A cam on a cabinet door's swing handle. Turning the handle by 90 degrees swings it behind a fixed steel strip and holds the door shut.

- Drive: an 8 mm square, 3 long, on the handle's spindle, with an M4 thread in its end for a screw and a 14 mm washer.
- Datum: the spindle's axis, and the plane of the strip's rear face. The square starts in that plane and points rearward.
- The strip's edge lies 29.5 to 34 mm from the axis, depending on the door.
- Before latching, the door stands up to 2 mm proud on its foam seal. The cam must draw it in.
- On some doors the cam enters a slot that leaves 6 mm behind the plane.
- Doors are hinged on either side, so it turns in both directions.
- Worked by hand, in solvent vapour. Needed: 240 a year.

A flat cam would strike the strip's edge whenever the foam held the door out. This one starts as 3 mm 304 plate, laser-cut, as thick as the square is long and with 3 mm to spare in the slot.

It is 18 wide and reaches 45 from the axis, which takes it 11 to 15.5 mm past the strip's edge. The square hole is 8.2.

Ramps at 30 degrees are milled into the front face, 2.6 deep at the edges. That is more than the 2 mm the door stands out, so the thin edge gets behind the strip and the slope pulls the door in. Both flanks are ramped, and one cam serves either hand. The tip is ramped too, because the leading corner crosses the strip first. The ramps begin 18 from the axis, leaving full thickness around the square.

The part in build123d (millimetres):

```python
"""Latch cam."""

import math
from build123d import *

PLATE = 3
CAM_REACH = 45
CAM_W, RAMP_FROM, RAMP_DEPTH, RAMP_ANGLE = 18, 18, 2.6, 30  # ramps on the cam draw the door into its seal
RAMP_W = RAMP_DEPTH / math.tan(math.radians(RAMP_ANGLE))
X = Vector(1, 0, 0)
Y = Vector(0, 1, 0)
CUT = Mode.SUBTRACT
PIECES = {}
SS304 = "stainless steel 304"


def title(make):
    return make.__name__.removeprefix("make_").replace("_", " ").capitalize()


def listed(entry):
    def enter(make):
        PIECES[title(make)] = entry if "bought" in entry else {"folder": make.__name__.removeprefix("make_"), **entry}
        return make
    return enter


def made(material=SS304, finish="stainless", **more):
    return listed({"material": material, "finish": finish, **more})


@made()
def make_latch_cam():
    with BuildPart() as part:
        with BuildSketch():
            Circle(CAM_W / 2)
            Rectangle(CAM_REACH, CAM_W, align=(Align.MIN, Align.CENTER))
            fillet(vertices().group_by(Axis.X)[-1], 1)
            Rectangle(8.2, 8.2, mode=CUT)
        extrude(amount=-PLATE)
        with BuildSketch(Plane.YZ.offset(RAMP_FROM)):
            Polygon((CAM_W / 2, -RAMP_DEPTH), (CAM_W / 2, 0), (CAM_W / 2 - RAMP_W, 0), align=None)
            mirror(about=Plane.YZ)
        extrude(amount=CAM_REACH, dir=X, mode=CUT)
        with Locations(*(Plane((RAMP_FROM, side * (CAM_W - RAMP_W) / 2, 0), z_dir=Y * side) for side in (-1, 1))):
            Cone(0, RAMP_DEPTH, RAMP_W, mode=CUT)  # the cutter's run-out
        with BuildSketch(Plane.XZ):
            Polygon((CAM_REACH, -RAMP_DEPTH), (CAM_REACH, 0), (CAM_REACH - RAMP_W, 0), align=None)
        extrude(amount=CAM_W, both=True, mode=CUT)
    return part.part


result = make_latch_cam()
```
